Two coils of a current transformer work in series, and we need the conductor that joins them at one end. It carries 0.5 A at rated current.

The coils lie parallel, their axes 41 mm apart, and each winding is 21 mm square outside. Measure from the midpoint between the axes and from the coils' end faces. The thin winding wires come out at these end faces and are soldered to the link. The iron core begins 1 mm beyond the end faces, but only 4.5 mm behind the front of the windings. An insulating sleeve between the coils stops 0.4 mm short of the end faces.

Everything is potted in resin, whose surface lies 2 mm in front of the windings; the link must be covered. Each breaker has three transformers, which makes 9,000 links a year.

A straight piece of copper wire does this job. It is 1 mm in diameter, so 0.5 A / 0.79 mm² gives only 0.6 A/mm², and it is stiff enough to lie straight while it is soldered.

It lies across both end faces, flush with the front of the windings. There it passes the sleeve, stays 3.5 mm in front of the core and has 2 mm of resin over it.

The length is 49 mm, so each end runs 4 mm past a coil's axis. The wire then overlaps each winding by 14.5 mm, which leaves room to solder the thin winding ends on.

It is sawn to length and tinned, so that it takes solder readily. It needs no bends or eyes, because solder and resin hold it.

CAD program (build123d, mm):

```python
"""Coil link. Joins the two coils at one end. It is drawn along z about its own middle, which lies 10 in front of the midpoint between the coils' axes and 0.5 beyond their end faces."""

from math import acos, atan2, cos, degrees, radians, sin
from build123d import *

def polar(radius, angle):
    return Vector(radius * cos(radians(angle)), radius * sin(radians(angle)))


def heading(way):
    return degrees(atan2(way.Y, way.X))


CT_LEG = 20.5
CT_LINK_D = 1


def belt(*wheels):
    """The outline that runs anticlockwise round circles (centre, radius). A negative radius is a hollow, 0 a corner."""
    wheels = [(Vector(centre), radius) for centre, radius in wheels]
    pairs = list(zip(wheels, wheels[1:] + wheels[:1]))
    normals = [heading(b - a) - degrees(acos((ra - rb) / (b - a).length)) for (a, ra), (b, rb) in pairs]
    with BuildSketch() as sketch:
        with BuildLine():
            for k, ((a, ra), (b, rb)) in enumerate(pairs):
                come, go = normals[k - 1], normals[k]
                if ra:
                    turn = (go - come) % 360 if ra > 0 else -((come - go) % 360)
                    ThreePointArc(a + polar(ra, come), a + polar(ra, come + turn / 2), a + polar(ra, go))
                Line(a + polar(ra, go), b + polar(rb, go))
        make_face()
    return sketch.sketch


def outline(*corners, r=0):
    """A polygon of corners (u, v), rounded by r, or (u, v, radius)."""
    points, wheels = [Vector(*tuple(c)[:2]) for c in corners], []
    for k, corner in enumerate(corners):
        radius = corner[2] if isinstance(corner, tuple) and len(corner) > 2 else r
        come, go = heading(points[k] - points[k - 1]), heading(points[(k + 1) % len(points)] - points[k])
        turn = (go - come + 180) % 360 - 180
        radius = radius if turn > 0 else -radius
        wheels.append((points[k] + polar(radius / cos(radians(turn / 2)), come + turn / 2 + 90), radius))
    return belt(*wheels)


def turned(start, *steps, bore=0, edge=0.3):
    """Revolves steps (diameter, length) about z, from z = start, and breaks the two end edges."""
    points, z = [], start
    for d, length in steps:
        points += [(d / 2, z), (d / 2, z + length)]
        z += length
    if edge:
        first, last = points[0][0], points[-1][0]
        points = [(first - edge, start), (first, start + edge), *points[1:-1], (last, z - edge), (last - edge, z)]
    revolve(outline((bore / 2, start), *points, (bore / 2, z)).moved(Plane.XZ.location).faces(), Axis.Z)


def round_piece(start, *steps, bore=0, edge=0.3):
    with BuildPart() as piece:
        turned(start, *steps, bore=bore, edge=edge)
    return piece.part


result = round_piece(-CT_LEG - 4, (CT_LINK_D, 2 * (CT_LEG + 4)), edge=0)
```
